Behind the brush roller of a robot vacuum, the suction hood ends above the floor, and air would rush in there and not at the front. Close this gap with something that rides on hard floors, gives way at joints and sills, and can be replaced. The aluminium hood offers a round groove of 5.3 mm with a 2.3 mm slot below it. The groove's centre runs 22 mm above the floor, over 410 mm between two end plates. 2,000 are needed a year, plus spares.

A soft blade can touch the floor along its whole length and still fold back at a sill. Water and cleaning agents don't attack EPDM.

The section is the same from end to end, so the lip is cut from an extruded profile: one cheap die, and spares of the same stock. A 5 mm round bead slides into the 5.3 mm groove from the end. The blade below it is 2 mm thick, against a 2.3 mm slot, so it goes in by hand and can't drop out.

From the bead's centre the blade reaches 22 mm, just to the floor. A longer one would drag and fold all the time; a shorter one would leave the gap open. The lip is 409.6 mm long, which leaves 0.2 mm at each end plate. These plates keep it from creeping out, so it needs no glue or screws.

CAD program (FreeCAD, mm):

```python
"""Floor lip. It seals the suction behind the roller.

The origin is the bead's centre at mid-length, 22 above the floor; Y runs along the lip, Z up.
"""

import math
import FreeCAD as App
import Part
from FreeCAD import Vector

HOOD_Y = 205
REAR_LIP = (-96, 22, 0, 22)


def lip_section(y, reach=REAR_LIP[3]):
    """The bead and its blade as one face, across the lip at y."""
    radius = 2.5
    half = 2 / 2
    neck = -math.sqrt(radius**2 - half**2)
    bead = Part.Arc(Vector(half, y, neck), Vector(0, y, radius), Vector(-half, y, neck)).toShape()
    blade = Part.makePolygon([
        Vector(-half, y, neck),
        Vector(-half, y, -reach),
        Vector(half, y, -reach),
        Vector(half, y, neck),
    ])
    return Part.Face(Part.Wire([bead] + blade.Edges))


section = lip_section(0.2 - HOOD_Y)
lip = section.extrude(Vector(0, 2 * (HOOD_Y - 0.2), 0))

result = lip
Part.show(result)
```
